This part closes the top of a robot's steel pedestal and carries the robot's cast base. Positions are from the middle of its top face.

- Below it stands a square column of 12 mm steel plate, 600 mm over its outside.
- The base's sole is 560 mm square, with a hollow about 425 mm across, open downward. At the rear a cable box, 310 mm wide, runs on to x = −315, and is open downward as far as x = −293. Both openings must be shut against dust.
- Eight M20 screws come down through the sole at (±240, ±190) and (±190, ±240), and reach 23 mm below it.
- The base has a 16.05 mm locating hole at (0, 245) and a 16.1 mm wide slot at (0, −255).
- With both shoulder drives at peak, the base tilts with 22 kN m, toward any side, as the arm turns.
- The sole needs a flat seat, although the pedestal is a welded structure.
- 300 a year.

Mild steel S235 welds to the column. The plate is 620 mm square, which leaves a 10 mm ledge along each side for the fillet weld, and reaches 17 mm past the cable box's opening. Its R40 corners leave the column's edges about 2 mm proud there.

Welding warps it, so seat, threads and dowel holes are machined afterwards. Only the seat is milled: an island 380 mm across stays 1 mm proud inside the base's hollow, which saves cutting. Four 6.8 mm holes in the island take the screws that hold the work, clear of the cutter. They are the only openings that need plugging against dust.

The finished seat is 24 mm thick, so the screws' 23 mm lie wholly in thread. The tilting moment pulls a screw hardest when it tips the base straight away from that screw, 0.306 m from the middle. It then adds 22,000 × 0.306 / 0.375 = 18 kN, which is little for an M20.

Two 16 mm dowel holes, at 245 and 255 mm from the middle, let the base go on one way only.

The part in CadQuery (millimetres):

```python
"""Top plate. z = 0 is its underside; the milled seat is at z = 24."""

import math
import cadquery as cq


def polar(r, degrees):
    return r * math.cos(math.radians(degrees)), r * math.sin(math.radians(degrees))


TOOLING = 6.8  # holes that the work is screwed down by


def circle_of(pcd, count, start=0):
    return [polar(pcd / 2, start + 360 * k / count) for k in range(count)]


def corners(x, y):
    return [(x, y), (-x, y), (-x, -y), (x, -y)]


TOP, TOP_T, TOP_R, TOP_SKIM, TOP_ISLAND = 620, 24, 40, 1, 380  # milled flat after welding, all but an island under the base's hollow
TOP_HOLES = circle_of(340, 4, 45)
BASE_BOLTS = corners(240, 190) + corners(190, 240)
BASE_DOWELS = [(0, 245), (0, -255)]
BASE_DOWEL = 16

plate = (
    cq.Workplane("XY")
    .box(TOP, TOP, TOP_T, centered=(True, True, False))
    .edges("|Z")
    .fillet(TOP_R)
    .faces(">Z")
    .workplane()
    .circle(TOP_ISLAND / 2)
    .extrude(TOP_SKIM)
)

plate = (
    plate.faces(">Z")
    .workplane(origin=(0, 0, 0))
    .pushPoints(TOP_HOLES)
    .hole(TOOLING)
    .faces(">Z")
    .workplane(origin=(0, 0, 0))
    .pushPoints(BASE_BOLTS)
    .hole(20)  # M20; threads are plain
    .faces(">Z")
    .workplane(origin=(0, 0, 0))
    .pushPoints(BASE_DOWELS)
    .hole(BASE_DOWEL)
)

result = plate
```
